Two identical posts hold a hobby servo by its ears above a turning plate; with 1,000 units a year that makes 2,000 posts. Heights are from the plate's seat, depths from the face that the ear lies on. The ear is 2.7 mm thick, spans heights 3.3 to 21.9 mm, and is held by #4 screws 9.5 mm long at 7.6 and 17.6 mm. The servo's case passes 4 mm from the post's centreline. The seat is 6.6 mm wide and 19.9 mm long, starting 1.2 mm in front of the ear's face. It has a blind hole, 4 mm across and 2.5 mm deep, at depth 4 mm, and a screw hole at 10.1 mm through which a #4 screw rises 7.15 mm. If the camera is held while the plate is driven, one post can be rocked forward or back with 0.25 N m; the servo above, when stalled, lifts it with 20 N.

With pilots from two directions and a locating peg, this shape suits a mould better than cut sheet, so it is injection moulded in ABS. The halves part 7.3 mm behind the ear's face, and one slide forms the sole with its pilot and peg.

The foot screw rises past the underside of the lower ear screw, so it has to stand behind that screw's tip; they pass 1.9 mm apart. That puts it at the back edge of the 10.1 mm stem, where it couldn't resist a backward push. A sloping heel extends the sole to 17.5 mm, and 0.25 N m then pulls the screw with 0.25 / 0.0074 = 34 N.

All pilots are blind, with about 1.6 mm of plastic between the lower ear pilot and the foot pilot. Three pockets bring most walls to roughly 1.5 to 2 mm, so that the post cools more evenly; the top stays solid, 4 mm above the upper pilot. The 3.8 mm peg places the post and the seat keeps it square. At 6.2 mm wide it clears the servo's case by 0.9 mm.

CAD program (CadQuery, mm):

```python
"""Servo post. Sole on z = 0; the servo's ear lies on y = 0."""

from math import radians, tan
import cadquery as cq

PILOT_4 = 2.3  # a #4 screw forms its thread in this
PILOT_MOUTH = 3  # lead-in of a pilot
POST_W, POST_D, POST_H = 6.2, 10.1, 22.8
POST_AXIS = 12.6  # the servo's axis above the sole: its case clears the screw heads on the plate below
POST_PARTING, PARTING_STEP = 7.3, 0.1  # parting line, from the face that the ear lies on, and the step that it leaves down each side
POST_DRAFT, POST_EDGE_R = 0.5, 0.3
POST_FLOOR_R = 0.5  # round the floor of each pocket and pilot
GATE_W, GATE_T, GATE_STUB = 2.4, 1.2, 0.15  # what is left of the gate, on top at the parting line
EAR_PILOT_DEPTH = 7.4  # blind: 0.6 past the screw's tip, and 1.6 of plastic short of the foot pilot
FOOT_L, HEEL_H, HEEL_END_H = 17.5, 9, 3  # a sloping heel lengthens the sole, so that the screw holds forward and backward
FOOT_PILOT_AT = POST_D  # 0.5 from the middle of what the sole bears on; its screw passes 1.9 behind the lower ear screw
FOOT_PILOT_DEPTH = 7.8  # the screw enters 7.15 (2.5 d)
FOOT_BOSS_D, FOOT_BOSS_H = 5.7, 9.4  # keeps two screw diameters of plastic round it
PEG_AT, PEG_D, PEG_H, PEG_LEAD = 4, 3.8, 2, 0.4  # too thick for the screw's hole: a post that is turned round can't seat
CORE_W, CORE_R = 2.8, 0.8  # three pockets even the walls
BACK_CORE_H, BACK_CORE_FLOOR = 4.6, 2  # between the ear pilots, from the back
HEEL_CORE_FLOOR, HEEL_SOLE = 12.7, 2  # a trough behind the boss leaves the heel two cheeks
TOE_CORE_AT, TOE_CORE_H = 3.4, 2.8  # under the lower ear pilot, from the front
EAR_PITCH_W = 10
EAR_PILOT_ZS = [POST_AXIS + side * EAR_PITCH_W / 2 for side in (-1, 1)]  # on a post


def post_section(y, height=POST_H, step=0.0):
    """The sole is flat; sides and top draw in from the parting line."""
    draft = abs(y - POST_PARTING) * tan(radians(POST_DRAFT))
    half_w, top, r = POST_W / 2 - draft - step, height - draft, POST_EDGE_R
    return (
        cq.Workplane("XZ", origin=(0, y, 0))
        .moveTo(-half_w, 0)
        .lineTo(half_w, 0)
        .lineTo(half_w, top - r)
        .tangentArcPoint((-r, r))
        .lineTo(-half_w + r, top)
        .tangentArcPoint((-r, -r))
        .close()
        .val()
    )


def post_pocket(z, height, mouth, floor):
    """A pocket along y, which narrows from its mouth to its floor."""
    draft = abs(floor - mouth) * tan(radians(POST_DRAFT))
    mouth_section = cq.Sketch().rect(CORE_W, height).vertices().fillet(CORE_R).reset()
    floor_section = cq.Sketch().rect(CORE_W - 2 * draft, height - 2 * draft).vertices().fillet(CORE_R).reset()
    return (
        cq.Workplane("XZ", origin=(0, mouth, z))
        .placeSketch(mouth_section, floor_section.moved(cq.Location(cq.Vector(0, 0, mouth - floor))))
        .loft(ruled=True)
        .faces(cq.selectors.NearestToPointSelector((0, floor, z)))
        .edges()
        .fillet(POST_FLOOR_R)
    )


def post_pilot(mouth, inward, depth):
    """A blind pilot with its lead-in; it tapers, and has its nominal size at half depth."""
    taper, lead = depth / 2 * tan(radians(POST_DRAFT)), (PILOT_MOUTH - PILOT_4) / 2
    mouth, inward = cq.Vector(*mouth), cq.Vector(*inward)
    return (
        cq.Workplane(obj=cq.Solid.makeCone(PILOT_4 / 2 + taper, PILOT_4 / 2 - taper, depth, mouth, inward))
        .union(cq.Workplane(obj=cq.Solid.makeCone(PILOT_MOUTH / 2, PILOT_4 / 2, lead, mouth, inward)))
        .faces(cq.selectors.DirectionMinMaxSelector(inward, True))
        .edges()
        .fillet(POST_FLOOR_R)
    )


def post_front_hollows():
    return [*[post_pilot((0, 0, z), (0, 1, 0), EAR_PILOT_DEPTH) for z in EAR_PILOT_ZS], post_pocket(TOE_CORE_AT, TOE_CORE_H, 0, POST_PARTING)]


def post_back_hollows():
    return [post_pocket(POST_AXIS, BACK_CORE_H, POST_D, BACK_CORE_FLOOR), post_pocket(HEEL_SOLE + FOOT_BOSS_H / 2, FOOT_BOSS_H, FOOT_L, HEEL_CORE_FLOOR)]


def post_foot_pilot():
    return post_pilot((0, FOOT_PILOT_AT, 0), (0, 0, 1), FOOT_PILOT_DEPTH)


front = cq.Solid.makeLoft([post_section(y, step=PARTING_STEP) for y in (0, POST_PARTING)], True)
back = cq.Solid.makeLoft([post_section(y) for y in (POST_PARTING, POST_D)], True)
heel = cq.Solid.makeLoft([post_section(POST_D, HEEL_H), post_section(FOOT_L, HEEL_END_H)], True)
boss = cq.Workplane("XY", origin=(0, FOOT_PILOT_AT, 0)).circle(FOOT_BOSS_D / 2).extrude(FOOT_BOSS_H)
peg = cq.Solid.makeCone(
    PEG_D / 2, PEG_D / 2 - PEG_H * tan(radians(POST_DRAFT)), PEG_H, cq.Vector(0, PEG_AT, 0), cq.Vector(0, 0, -1)
)
gate = cq.Workplane("XY", origin=(0, POST_PARTING, POST_H)).box(GATE_W, GATE_T, 2 * GATE_STUB)

post = (
    cq.Workplane(obj=front)
    .union(cq.Workplane(obj=back))
    .union(cq.Workplane(obj=heel))
    .union(boss)
    .union(cq.Workplane(obj=peg))
    .faces("<Z")
    .edges()
    .chamfer(PEG_LEAD)
    .union(gate)
)
for hollow in [*post_front_hollows(), *post_back_hollows(), post_foot_pilot()]:
    post = post.cut(hollow)

result = post
```
